Under a palm-sized quadcopter, a bay in the body's floor must be closed by a part that also carries the video electronics.

Datum: ground z = 0 with the aircraft standing, x = 0 its middle, y forward.
- Body floor: underside at z 8, 1.2 mm thick. Bay x ±10.8, y −14.5 to 36. Bosses for 1.7 mm thread-forming screws open at z 8, at (0, −18.2) and (0, 39.6).
- Video module: board 19 x 30 x 1 mm centred at y 19, underside at z 11, 2 mm holes at (−6.5, 7) and (6.5, 31). It gives off about 1.1 W.
- Downward camera: 8 mm square, 3.4 mm deep, with a lens barrel 5.6 mm across and 2 mm long, at (0, −7). Its lens mustn't touch the ground or be scratched.
- Grass and carpet brush past below.

100,000 are needed each year.

There are only 8 mm between the body and the ground, so the cover is a shallow tray that reaches down to z 4.2. It measures 29 x 65.5 mm. Its sides slope 18° to slide over grass, and its walls are 1.1 mm. I mould it in ABS with everything standing upright on the floor, so the tool simply opens.

The video module sits on two posts with cored holes for its screws. Its 1.1 W has to leave, so seven slots, each 17 x 1.3 mm, open the floor beneath it.

The camera is glued onto a ring round a 5.8 mm hole. The ring's height keeps the barrel's end 0.4 mm inside the floor, away from scratches.

Four short ribs enter the bay with 0.2 mm of play on each side and guide the cover to its bosses. The screws hold it up and place it both ways, as their 1.9 mm holes leave them only 0.1 mm on each side. Their heads lie in wells, clear of the ground.

The model, in CadQuery:

```python
"""Belly cover."""

import math
import cadquery as cq

SIDES = (1, -1)  # right, left
WALL = 1.2  # under the screws' heads
THIN = 1.1  # the cover's walls and floor
RIB = 1.0
DRAFT, NO_DRAFT = 1.0, 2.9  # degrees, on bosses and screw wells; the height to which they go without
PILOT, CLEAR, BOSS, WELL = 1.35, 1.9, 3.6, 3.7
KEEL_Z = 8
BELLY_HALF, BELLY_Y, BELLY_Z, BELLY_SCREWS = 14.5, (-22, 43.5), 4.2, [(0, -18.2), (0, 39.6)]
BAY_HALF, BAY_Y = 10.8, (-14.5, 36)
VIDEO_Y = 19
VIDEO_Z = 11
VIDEO_SCREWS = [(-6.5, 7), (6.5, 31)]
DOWN_CAMERA_Y = -7
BARREL_D = 5.6
BARREL_H = 2


def lean(height, degrees=DRAFT):
    return abs(height) * math.tan(math.radians(degrees))


def peg(at, tip, root, d, taper=DRAFT):
    """An upright boss or core pin, d across at its tip; if it is long, it thickens toward its root."""
    height = abs(root - tip)
    start, way = cq.Vector(*at, tip), cq.Vector(0, 0, math.copysign(1, root - tip))
    if taper and height > NO_DRAFT:
        return cq.Solid.makeCone(d / 2, d / 2 + lean(height, taper), height, start, way)
    return cq.Solid.makeCylinder(d / 2, height, start, way)


BELLY_SEAT = KEEL_Z - WALL


def belly_form(depth):
    by = depth * 1.05 - (0.3 if depth else 0)
    top = KEEL_Z + (0.9 if depth else 0)
    plan = (
        cq.Sketch()
        .rect(2 * (BELLY_HALF - by), BELLY_Y[1] - BELLY_Y[0] - 2 * by)
        .vertices()
        .fillet(3.5 - 0.6 * depth)
    )
    return (
        cq.Workplane("XY", origin=(0, sum(BELLY_Y) / 2, top))
        .placeSketch(plan)
        .extrude(BELLY_Z + depth - top, taper=18)
    )


floor, camera = BELLY_Z + THIN, (0, DOWN_CAMERA_Y)
cover = belly_form(0).cut(belly_form(THIN))
for at in BELLY_SCREWS:
    cover = cover.union(peg(at, KEEL_Z, floor - 0.3, WELL + 1.9))
for at in VIDEO_SCREWS:
    cover = cover.union(peg(at, VIDEO_Z, floor - 0.3, BOSS))
cover = cover.union(peg(camera, BELLY_Z + 0.4 + BARREL_H, floor - 0.3, BARREL_D + 2.3))

# ribs that enter the bay and guide the cover to its bosses
rib_height = KEEL_Z + 1 - (floor - 0.3)
ribs = (
    cq.Workplane("XY", origin=(0, 0, floor - 0.3))
    .pushPoints([(s * (BAY_HALF - 0.7), y) for s in SIDES for y in (BAY_Y[0] + 4.8, BAY_Y[1] - 4.8)])
    .rect(RIB + 2 * lean(rib_height, 0.6), 5 + 2 * lean(rib_height, 0.6))
    .extrude(rib_height, taper=0.6)
)
cover = cover.union(ribs)

for at in BELLY_SCREWS:
    cover = cover.cut(peg(at, BELLY_SEAT, BELLY_Z - 1, WELL))
    cover = cover.cut(peg(at, BELLY_Z, KEEL_Z + 1, CLEAR, 0))
for at in VIDEO_SCREWS:
    # the cored hole for a thread-forming screw, with its lead-in
    cover = cover.cut(peg(at, floor, VIDEO_Z, PILOT - 0.05, 0.6))
    cover = cover.cut(cq.Solid.makeCone((PILOT - 0.1) / 2, CLEAR / 2, 0.4, cq.Vector(*at, VIDEO_Z - 0.3)))
cover = cover.cut(peg(camera, BELLY_Z - 1, KEEL_Z, BARREL_D + 0.2, 0))

# air slots under the video module
slots = (
    cq.Workplane("XY", origin=(0, VIDEO_Y, BELLY_Z - 1))
    .rarray(2.8, 1, 7, 1)
    .slot2D(17, 1.3, 90)
    .extrude(3)
)
result = cover.cut(slots)
```
